This trailing arm carries one pair of track wheels and swings 12° upwards between two cheeks 66 mm apart. From its pivot axis, where a 34 mm tube passes through it, the wheels' 55 mm hub tube lies 98 mm aft and 22.5 mm down. A fixed 20 mm sleeve, 52 mm aft and 48 mm up, must stop the arm both ways. A coil spring presses on a round seat, 48 mm across, whose underside is centred 138 mm aft and 17 mm up; the spring leans 30° forward and pushes with 0.46 to 1.6 kN. Stones lift the wheels with 3 kN, and turning adds 2 kN sideways, 70 mm below the hub's axis. 6,000 are needed a year, for use in mud.

All the functions lie in one plane, so a single 10 mm S355 plate can do them, laser cut in one pass. The tubes are welded into its two eyes, which keep about 9 mm of metal round them except at the spring's notch.

Upward shocks act along the plate's depth and matter little. The sideways 2 kN bends it the weak way: 2 kN × 81 mm beside the pivot tube, on a section 71 × 10 mm, gives 137 MPa before the twist is added. The twist, 2 kN × 95 mm about the middle of that section, brings 88 MPa of shear. Together they equal a pull of √(137² + 3 × 88²) = 205 MPa, and S355 yields at 355 MPa, so 10 mm is enough.

A horn rises ahead of the stop sleeve, and the spring holds it there when the wheels hang down. When they are lifted 12°, the plate's straight back meets the same sleeve, so one fixed part serves both ends of travel. A notch cut at 30° takes the spring's seat square to the spring. Its deepest corner leaves 6 mm to the hub's eye, where the welded tube backs the plate.

The part in FreeCAD (millimetres):

```python
"""Bogie beam. A trailing arm for one pair of wheels. The spring holds its horn against the stop sleeve; fully lifted, its back meets that sleeve."""

import math
import FreeCAD as App
import Part
from FreeCAD import Vector

WELD_PLAY = 0.3
CARCASS = 13
RIB_H = 15
WHEEL_D = 150
WHEEL_PITCH = 196
BEDDED = 0.5  # the tyres sink this far into the belt
WHEEL_R = WHEEL_D / 2 - BEDDED
WHEEL_Z = RIB_H + CARCASS + WHEEL_R
HUB_D = 55
HUB_EYE = 37
CARRIER_TOP = 245
CAP_T = 4
SLEEVE = (20, 3.5)
BOGIE_L = WHEEL_PITCH / 2
PIVOT_Z = 125
ROCK = 12
BOGIE_T, BOGIE_TOP, BOGIE_BACK, BOGIE_TOE, HORN_W = 10, 26, 88, 160, 16
BOSS_D = 34
STOP_Y = 52  # from a pivot to the sleeve that stops its bogie both ways
STOP_Z = PIVOT_Z + (BOGIE_TOP + SLEEVE[0] / 2) / math.cos(math.radians(ROCK)) + STOP_Y * math.tan(math.radians(ROCK))
SPRING_L = 92
SPRING_SEAT = (48, 4)
SPRING_ARM, SPRING_LEAN = 128, 30  # from a pivot to its spring's axis, which leans forward along the seat's arc
SPRING_HEAD = (CARRIER_TOP - CAP_T - PIVOT_Z - (SPRING_ARM + SPRING_SEAT[0] / 2) * math.sin(math.radians(SPRING_LEAN))) / math.cos(math.radians(SPRING_LEAN)) - SPRING_SEAT[1]
SPRING_FOOT = SPRING_HEAD - SPRING_L
X_AXIS = Vector(1, 0, 0)


def wrap(circles):
    """The line of a belt round circles (y, z, radius) that are listed anticlockwise."""
    centres, radii = [Vector(0, y, z) for y, z, _ in circles], [r for *_, r in circles]
    normals = []
    for k in range(len(circles)):
        span = centres[k] - centres[k - 1]
        turn = App.Rotation(X_AXIS, -math.degrees(math.acos((radii[k - 1] - radii[k]) / span.Length)))
        normals.append(turn.multVec(span).normalize())
    edges = []
    for k, (come, go) in enumerate(zip(normals, normals[1:] + normals[:1])):
        start, end = centres[k] + come * radii[k], centres[k] + go * radii[k]
        middle = centres[k] + (come + go).normalize() * radii[k]
        edges.append(Part.LineSegment(centres[k - 1] + come * radii[k - 1], start).toShape())
        edges.append(Part.Arc(start, middle, end).toShape())
    return Part.Wire(edges)


def plate(wire):
    """A plate as thick as the beam, from its outline in the YZ plane."""
    return Part.Face(wire).extrude(X_AXIS * BOGIE_T)


hub, corner = (BOGIE_L, WHEEL_Z - PIVOT_Z), 10
face, tip = STOP_Y - SLEEVE[0] / 2, STOP_Z - PIVOT_Z + SLEEVE[0] / 2
lean = App.Rotation(X_AXIS, SPRING_LEAN)
ramp = [lean.multVec(Vector(0, SPRING_ARM + way * SPRING_SEAT[0] / 2, SPRING_FOOT - SPRING_SEAT[1])) for way in (-1, 1)]

beam = plate(wrap([(0, 0, BOGIE_TOP), (*hub, HUB_EYE), (BOGIE_TOE - corner, BOGIE_TOP - corner, corner)]))
horn = plate(Part.makePolygon([Vector(0, 0, 0), Vector(0, face, 0), Vector(0, face, tip), Vector(0, face - HORN_W, tip), Vector(0, 0, 0)]))
beam = beam.fuse(horn).removeSplitter()

# the horn's root and tip, on the edges that run across the plate
horn_edges = [
    e for e in beam.Edges
    if abs(e.CenterOfMass.x - BOGIE_T / 2) < 0.01 and e.CenterOfMass.z > 0 and 1 < e.CenterOfMass.y < face + 1
]
beam = beam.makeFillet(4, horn_edges)

back = Vector(0, BOGIE_BACK, BOGIE_TOP)
beam = beam.cut(plate(Part.makePolygon([back, *ramp, back])))  # the spring's seat lies in this notch
beam = beam.cut(Part.makeCylinder((HUB_D + WELD_PLAY) / 2, BOGIE_T, Vector(0, *hub), X_AXIS))
beam = beam.cut(Part.makeCylinder((BOSS_D + WELD_PLAY) / 2, BOGIE_T, Vector(0, 0, 0), X_AXIS))

result = beam.translated(Vector(-BOGIE_T / 2, 0, 0))
Part.show(result)
```
